Two equal double gears make the middle stages of a small toy's gearbox. They run free on parallel steel pins of 2.0 mm, 9.0 mm apart, and mesh with each other.

The first is driven by a 9-tooth pinion, and the second drives a 27-tooth wheel, both at the same 9.0 mm. All teeth are module 0.5 at 20 degrees; the 9-tooth pinion is shifted out by 0.2 mm and the 27-tooth wheel in by 0.2 mm.

Along the tighter pin there is 5.0 mm between the stops, one of which is the end of another gear. Neighbouring wheels are 1.5 mm wide.

The last mesh carries 0.5 N at stall, and 11 N if a child presses the toy down and shoves it. Friction must be low, as the motor gives only milliwatts. We need 200,000 a year.

The neighbours fix the teeth: a 27-tooth wheel and a 9-tooth pinion, with the matching shifts. What I choose is the stack. The wheel is 1.5 mm wide and the pinion 3 mm, so that the mating wheel keeps nearly its whole width in mesh while both float. A collar of 3.3 mm by 0.4 mm ends the pinion and takes the thrust, so no tooth rubs on the next gear. Together that is 4.9 mm, with 0.1 mm of play in the tighter place.

Moulded acetal runs on steel with little friction. The bore is 2.1 mm: close, since nine small teeth tolerate little spread of the centres, and it leaves 0.7 mm of wall under the pinion's roots.

Stall is easy. The 11 N shove is not: on one tooth tip it gives 11 x 1.15 / (1.5 x 0.73² / 6) = 95 MPa, above acetal's strength. So the part as drawn misses this need, and more width must cure it: the last wheel grows to 3 mm and the second gear's pinion to 4.5 mm, with the stop beyond it moved 1.5 mm outward. That gives 11 x 1.15 / (3 x 0.73² / 6) = 47 MPa, below acetal's yield of about 65 MPa. The two gears are then no longer equal, and each needs its own cavity. Until that is changed, the user has to be warned.

The part in build123d (millimetres):

```python
"""Compound gear."""

import functools
import math
from build123d import *

def polar(length, angle):
    return Vector(length, 0).rotate(Axis.Z, angle)


LEAD_IN = 0.3
CHEST_BORE = 2.1
GATE_WELL_D = 1.8
GATE_WELL_DEPTH = 0.4
GATE_RADIUS = 4.2
MODULE, PRESSURE_ANGLE, THINNING = 0.5, 20, 0.06
PINION_FORM = (9, 0.4, 0.9, 1.4)
WHEEL_FORM = (27, -0.4, 1.2, 1.15)
CHEST_FACE = 1.5
PINION_FACE = 3
COLLAR_D, COLLAR_T = 3.3, 0.4  # each pinion ends in a thrust collar, so that no tooth rubs on the next gear
COMPOUND_HEIGHT = CHEST_FACE + PINION_FACE + COLLAR_T
LOW = (Align.CENTER, Align.CENTER, Align.MIN)


def slope(angle):
    return math.tan(math.radians(angle))


def turned(*profile):
    """A solid about Z from (radius, z) points that run from one end to the other."""
    with BuildPart() as part:
        with BuildSketch(Plane.XZ):
            Polygon((0, profile[0][1]), *profile, (0, profile[-1][1]), align=None)
        revolve(axis=Axis.Z)
    return part.part


def seat(d, mouth, floor):
    """A straight hole with a lead-in."""
    return turned((d / 2 + LEAD_IN * slope(30), mouth), (d / 2, mouth + math.copysign(LEAD_IN, floor - mouth)), (d / 2, floor))


def gate_well(radius=GATE_RADIUS):
    """The well in a gear's back that the gate's stub stands in."""
    return Pos(radius, 0) * turned((GATE_WELL_D / 2, 0), (GATE_WELL_D / 2 - 0.2, GATE_WELL_DEPTH))


@functools.cache
def toothed(form):
    """An involute outline with a tooth on +X."""
    teeth, shift, addendum, dedendum = form
    pitch, pressure = MODULE * teeth / 2, math.radians(PRESSURE_ANGLE)
    base, tip, root = pitch * math.cos(pressure), pitch + MODULE * (shift + addendum), pitch + MODULE * (shift - dedendum)
    start = max(base, root)

    def flank(radius, side, tooth):
        roll = math.acos(min(base / radius, 1))
        half = (math.pi / 2 + 2 * shift * math.tan(pressure) - THINNING / MODULE) / teeth + math.tan(pressure) - pressure - math.tan(roll) + roll
        return polar(radius, 360 * tooth / teeth + side * math.degrees(half))

    with BuildSketch() as sketch:
        with BuildLine():
            edges = []
            for k in range(teeth):
                for side in (-1, 1):
                    edges.append(Edge.make_three_point_arc(*(flank(r, side, k) for r in (start, (start + tip) / 2, tip))))
                    if root < start:
                        edges.append(Edge.make_line(flank(root, side, k), flank(start, side, k)))
                edges.append(Edge.make_line(flank(tip, -1, k), flank(tip, 1, k)))
                edges.append(Edge.make_line(flank(root, 1, k), flank(root, -1, k + 1)))
            add(edges)
        make_face()
    return sketch.face()


def pinion(level):
    """The small half of the double gear, with its thrust collar."""
    with BuildPart() as part:
        extrude(Pos(0, 0, level) * toothed(PINION_FORM), amount=PINION_FACE, dir=(0, 0, 1))
        with Locations((0, 0, level + PINION_FACE)):
            Cylinder(COLLAR_D / 2, COLLAR_T, align=LOW)
    return part.part


with BuildPart() as part:
    extrude(toothed(WHEEL_FORM), amount=CHEST_FACE, dir=(0, 0, 1))
    add(pinion(CHEST_FACE))
    add([seat(CHEST_BORE, 0, COMPOUND_HEIGHT), gate_well()], mode=Mode.SUBTRACT)

result = part.part
```
